Closes the back of a pumping cabinet, and is taken off by one person to change pump oil. Sizes are from the middle, seen from behind, and from the floor.

- Fixings: M5 threads in flat-faced spacers at ±492, heights 160 and 880.
- Room: side panels 1088 apart, ending 8 behind the spacers' faces; below height 657 the left one is set in, its outside 519 from the middle, and ends 27 inside those faces; floor at 106; top cover's underside at 963, with inside corners of radius 18.
- A fan blows 170 m³/h into the cabinet, which must leave here, low and high. The air's openings may not admit a finger.
- Mains isolator, 76 x 92, at 386 right, height 370, and its cable gland at height 215, must be reached with the panel on. The isolator's handle ends 4 inside the spacers' faces.
- Water, gas and exhaust connections lie from 250 left to 295 right, around height 505, and need room for spanners.
- 25 a year.

This cover must breathe and leave the site connections within reach, yet let one person at the pump's oil. I cut it by laser from 2 mm DC01 steel, fold it and paint it; it weighs about 10 kg without its hatch.

Both upright edges carry a 20 mm flange. They stiffen a sheet that hangs on only four screws, and close the sides to within 2 mm of the side panels. On the left below 657 the side panel is set in, and a straight edge would leave a gap 21 wide, which admits a finger. So the edge steps in there by 21, to 521 from the middle, with a flange 27 deep that ends 2 behind the side panel.

From below, a finger still gets in between the two left side panels, which stand 25 apart. I ask the upper one's designer to fold its lower edge 25 inward, ending 2 short of my sheet. The step lies at 661, 2 above that fold. The top corners are cut off, 12 by 20, to clear the rounded shoulders of the top cover.

Air leaves by 48 slots of 135 x 8, half of them low, in the hatch, and half high. They open 512 cm², so 170 m³/h passes at 0.9 m/s. A finger doesn't fit through 8 mm.

An 84 x 255 window frames the isolator with 4 to spare and runs down past the gland. The handle stays behind the sheet, safe from knocks. A second window, 700 x 108, leaves 55 beyond the outermost connection for a spanner.

Hoses, exhaust and mains cable run through closed windows, and would have to be undone if the whole cover came off for each oil change. So an opening 640 wide runs up the middle, from the foot to height 425. A sill under it would be only 19 high and soon bent, so it has none.

A hatch closes the opening. It is a piece of its own, 668 x 333, of the same painted sheet, with its lower edge level with the cover's. It carries the low slots, 500 below the high ones. Seven M4 screws hold it, in threads tapped in the cover. One person takes off the hatch, which weighs 3 kg, and the lines stay connected. They must lead off sideways or up, so that none hangs before it.

CAD program (CadQuery, mm):

```python
"""Rear panel."""

from math import sqrt
import cadquery as cq

CAB_W = 1092
CAB_H = 965
SHOULDER_R = 20
SKIN = 2
TUBE = 50
FRAME_X = 517
FRAME_TOP = CAB_H - SKIN
POST_X = FRAME_X - TUBE / 2
BASE_TOP = 2 * TUBE
FLOOR_T = 6
FLOOR_Z = BASE_TOP + FLOOR_T
REAR_SCREW_Z = (160, 880)
SERVICE_Z = 505
SERVICE_H = 108
SERVICE_WINDOW_W = 700
ENTRY_X = -386
MAINS_GLAND_Z = 215
ISOLATOR_Z = 370
WAIST_Z = 657
OPENING_W = 640
OPENING_TOP = 425
HATCH_SCREWS = [(x, z) for x in (-327, 327) for z in (118, 275, 432)] + [(0, 432)]


def window(w, h, at, r):
    """A cutter for a window with rounded corners."""
    return cq.Workplane("XY").box(w, h, 4 * SKIN).edges("|Z").fillet(r).translate((*at, 0))


def fold(x, start, end, depth, t):
    """A flange toward -z on the sheet edge at x, from y = start to end. Inside radius t."""
    s = sqrt(0.5)
    return (
        cq.Workplane("XZ", origin=(x, start, 0))
        .moveTo(0, 0)
        .threePointArc((2 * t * s, 2 * t * (s - 1)), (2 * t, -2 * t))
        .lineTo(2 * t, -depth)
        .lineTo(t, -depth)
        .lineTo(t, -2 * t)
        .threePointArc((t * s, t * (s - 2)), (0, -t))
        .close()
        .extrude(start - end)
    )


half, top = CAB_W / 2 - 4 * SKIN, FRAME_TOP - 1
side_top = top - SHOULDER_R
step = WAIST_Z + 2 * SKIN  # clears the fold under the upper side panel
right_flange = fold(half, FLOOR_Z, side_top, 20, SKIN)
left_flange = fold(half, step, side_top, 20, SKIN).mirror("YZ")
low_left_flange = fold(FRAME_X, FLOOR_Z, WAIST_Z, 27, SKIN).mirror("YZ")  # behind the set-in side panel

result = (
    cq.Workplane("XY")
    .polyline([(-FRAME_X, FLOOR_Z), (half, FLOOR_Z), (half, side_top), (half - 12, top), (12 - half, top), (-half, side_top), (-half, step), (-FRAME_X, step)])
    .close()
    .extrude(-SKIN)
    .union(right_flange)
    .union(left_flange)
    .union(low_left_flange)
    .pushPoints([(x, z) for x in (-POST_X, POST_X) for z in REAR_SCREW_Z])
    .circle(5.5 / 2)
    .cutThruAll()
    .pushPoints(HATCH_SCREWS)
    .circle(3.3 / 2)  # cores of the M4 threads
    .cutThruAll()
    .pushPoints([(x, 760 + 20 * k) for x in (-240, -80, 80, 240) for k in range(6)])
    .slot2D(135, 8)
    .cutThruAll()
    .cut(window(84, ISOLATOR_Z - MAINS_GLAND_Z + 100, (-ENTRY_X, (ISOLATOR_Z + MAINS_GLAND_Z) / 2), 6))
    .cut(window(SERVICE_WINDOW_W, SERVICE_H, (0, SERVICE_Z), 6))
    .cut(window(OPENING_W, 2 * (OPENING_TOP - FLOOR_Z), (0, FLOOR_Z), 6))  # under the hatch, open at the foot
)
```
